The last bend of a welding hose leads into a robot's hollow wrist, straight through the middle of a greased gear. This part lines the way and keeps hose and grease apart.

Measured forward from the front face of the wrist's rear wall:
- The wall is 4 mm thick and has a 54 mm hole. The part stands still in it, and is fitted from the front.
- The gear turns round the part at up to 100 rpm. Its bore is 54.3 mm, from 1.9 to 16 mm, where an inner lip closes it down to 50 mm.
- An O-ring of 2 mm cord sits in the gear at 9.5 mm and must run on the part.
- The hose is 38 mm thick, enters from the rear at an angle and slides. Its 44 mm ends have to pass.

No screws fit in this space. Yearly number: 300.

Hose and O-ring both rub on this part, the hose without grease. Acetal suits both, and a bush this size turns easily from bar.

The bore is 50 mm, level with the gear's lip, so the hose ends meet no step. With the outside at 54 mm the wall is 2 mm, and 0.15 mm remains to the turning gear. The O-ring runs on that outside and shuts the grease in. The front end comes to 15.5 mm, 0.5 mm short of the lip, and is tapered so that the O-ring slides over it.

In the wall the diameter is 54.1 mm, a light press. A flange 58 mm across and 1.5 mm thick rests on the wall's front face. The gear begins 0.4 mm in front of that flange, so the bush can't come out and needs no screw.

At the rear the bore flares to 52.6 mm over 3 mm, because the hose comes in at an angle.

CAD program (FreeCAD, mm):

```python
"""Hose bush. The torch hose slides in it. The bevel wheel keeps it in, and an O-ring in the wheel runs on it and shuts the gears' room. z runs forward, and the front face of the wrist's rear wall lies at z = 8."""

import FreeCAD as App
import Part
from FreeCAD import Vector

LEAD_IN = 0.5  # chamfer where no other size is given; this bush has 0.3 at most
WRIST_REAR = 4
HOSE_BORE = 50
WRIST_WALL = 4
BUSH_D = 54
BUSH_FLANGE_D = 58
BUSH_FLANGE = 1.5
BUSH_END = 23.5


def outline(points):
    """The half section of a round piece about z, from (diameter, z) corners."""
    corners = [Vector(d / 2, 0, z) for d, z in points]
    return Part.Face(Part.makePolygon(corners + corners[:1]))


def broken(points, size=LEAD_IN):
    """The corners of a half section, listed anticlockwise, with each square outer edge chamfered."""
    out = []
    for a, b, c in zip([points[-1], *points], points, [*points[1:], points[0]]):
        before, after = (Vector((q[0] - p[0]) / 2, q[1] - p[1], 0) for p, q in ((a, b), (b, c)))
        step = min(size, 0.35 * before.Length, 0.35 * after.Length)
        u, v = before * (step / before.Length), after * (step / after.Length)
        square = b[0] > 0 and u.cross(v).z > 0.99 * step * step
        out += [(b[0] - 2 * u.x, b[1] - u.y), (b[0] + 2 * v.x, b[1] + v.y)] if square else [b]
    return out


BUSH_SEAT = WRIST_REAR + WRIST_WALL
HOSE_BUSH = broken([(BUSH_D - 1.4, WRIST_REAR), (BUSH_D + 0.1, WRIST_REAR), (BUSH_D + 0.1, BUSH_SEAT), (BUSH_FLANGE_D, BUSH_SEAT), (BUSH_FLANGE_D, BUSH_SEAT + BUSH_FLANGE), (BUSH_D, BUSH_SEAT + BUSH_FLANGE),
                    (BUSH_D, BUSH_END - 2), (BUSH_D - 1.4, BUSH_END), (HOSE_BORE, BUSH_END), (HOSE_BORE, BUSH_SEAT - 1)], 0.3)

bush = outline(HOSE_BUSH).revolve(Vector(0, 0, 0), Vector(0, 0, 1), 360)

result = bush
Part.show(result)
```
